At the centre of a 1.67 kg quadrotor two 7.5 mm carbon shafts cross, one above the other, with 10 mm between them. The carrier lies in that gap and holds the electronics and the camera's posts.

Datum: the crossing point, x along the upper shaft.

- The lower shaft runs at 98° to x.
- Camera posts, M3, on top at (-41.2, 12.0), (-14.3, 12.5) and (-17.6, 39.2).
- Plug holder underneath, two 2.9 mm screws from above at (23.7, -40.0) and (40.0, -23.7).
- On top also: a 36 mm square flight controller with M3 holes on a 30.5 mm square, a 28 x 20 mm receiver and a 25 mm square GPS module, all beside the upper shaft.
- Load: 18 N in any level direction on the camera, 70 mm above the carrier.
- No hole may be drilled in the shafts.
- One a year, used outdoors.

Everything has to bolt or stick to one flat piece, so I mill a 90 mm square of phenolic laminate. That takes the three units beside the upper shaft and just reaches the outermost camera post, with 2 mm of wall left outside its hole.

The gap sets the thickness. The shafts may not be drilled, so cable ties hold them, over bought tie bases 3.5 mm high on both faces: 10 - 2 x 3.5 = 3 mm. The knock on the camera gives 18 x 70 = 1,260 N mm. Even a strip only 40 mm wide takes that at 21 MPa.

Two 4.6 mm holes, 10.4 mm each side of the centre, pass the tie that binds both shafts. Four pairs of 3.2 mm holes, 16 mm apart across the shafts, tie each shaft down at two more places, so the plate cannot rock. The screw holes are 3.2 mm too. The flight controller is centred at (-15, -25), 3 mm clear of the upper shaft.

The model, in build123d:

```python
"""Carrier."""

from math import atan2, cos, degrees, hypot, radians, sin
from build123d import *

ARROW_ANGLE = 49
SMALL_TIE = (2.5, 1, 5, 4.7, 3.6)
MIDDLE_TIE = (3.6, 1.2, 6.4, 6.2, 4.6)
CARRIER_W, CARRIER_T, CARRIER_R = 90, 3, 3
UPPER_SEATS, LOWER_SEATS, SEAT_TIE_HALF = (-38, 38), (-25, 38), 7  # each diagonal is also tied down on a base at these places along it
STACK_TIE_HALF, STACK_TIE_HOLE = 9.8, 4.6
TIE_HOLE = 3.2
BOARD_AT = (-15, -25)
BOARD_PITCH, BOARD_HOLE = 30.5, 3.2  # the 30.5 mm M3 pattern of flight controllers
CAMERA_Y = 55
CAMERA_POST_X, CAMERA_POST_BACK, CAMERA_STAY_BACK = 18, 16, 36
PLUG_OUT = 54
HOLDER_SCREW_AT = (11.5, 9)
BOARD_HOLES = [(i * BOARD_PITCH / 2, j * BOARD_PITCH / 2) for i in (-1, 1) for j in (-1, 1)]


def polar(r, angle, x=0, y=0):
    return (x + r * cos(radians(angle)), y + r * sin(radians(angle)))


def on_carrier(x, y):
    """A place of the craft, along and across the upper diagonal."""
    return polar(hypot(x, y), degrees(atan2(y, x)) + ARROW_ANGLE)


STACK_TIE_HOLES = [on_carrier(0, s * (STACK_TIE_HALF + MIDDLE_TIE[1] / 2)) for s in (-1, 1)]
CARRIER_SCREWS = [(BOARD_AT[0] + x, BOARD_AT[1] + y) for x, y in BOARD_HOLES]
SEATS = [(along, 0, 1) for along in UPPER_SEATS] + [(along, 2 * ARROW_ANGLE, -1) for along in LOWER_SEATS]
SEAT_TIE_HOLES = [polar(s * (SEAT_TIE_HALF + SMALL_TIE[1]), angle + 90, *polar(along, angle)) for along, angle, _ in SEATS for s in (-1, 1)]
CAMERA_PLATE_HOLES = [(-CAMERA_POST_X, -CAMERA_POST_BACK), (0, -CAMERA_STAY_BACK), (CAMERA_POST_X, -CAMERA_POST_BACK)]  # from the camera screw
CAMERA_POSTS = [on_carrier(x, CAMERA_Y + y) for x, y in CAMERA_PLATE_HOLES]
HOLDER_PILOTS = [(s * HOLDER_SCREW_AT[0], HOLDER_SCREW_AT[1]) for s in (-1, 1)]
HOLDER_SCREWS = [polar(x, 45, *polar(PLUG_OUT - y, -45)) for x, y in HOLDER_PILOTS]

with BuildPart() as part:
    with BuildSketch():
        RectangleRounded(CARRIER_W, CARRIER_W, CARRIER_R)
    extrude(amount=CARRIER_T)
    with Locations((0, 0, CARRIER_T)):
        with Locations(*CARRIER_SCREWS, *CAMERA_POSTS, *HOLDER_SCREWS):
            Hole(BOARD_HOLE / 2)
        with Locations(*SEAT_TIE_HOLES):
            Hole(TIE_HOLE / 2)
        with Locations(*STACK_TIE_HOLES):
            Hole(STACK_TIE_HOLE / 2)

result = part.part
```
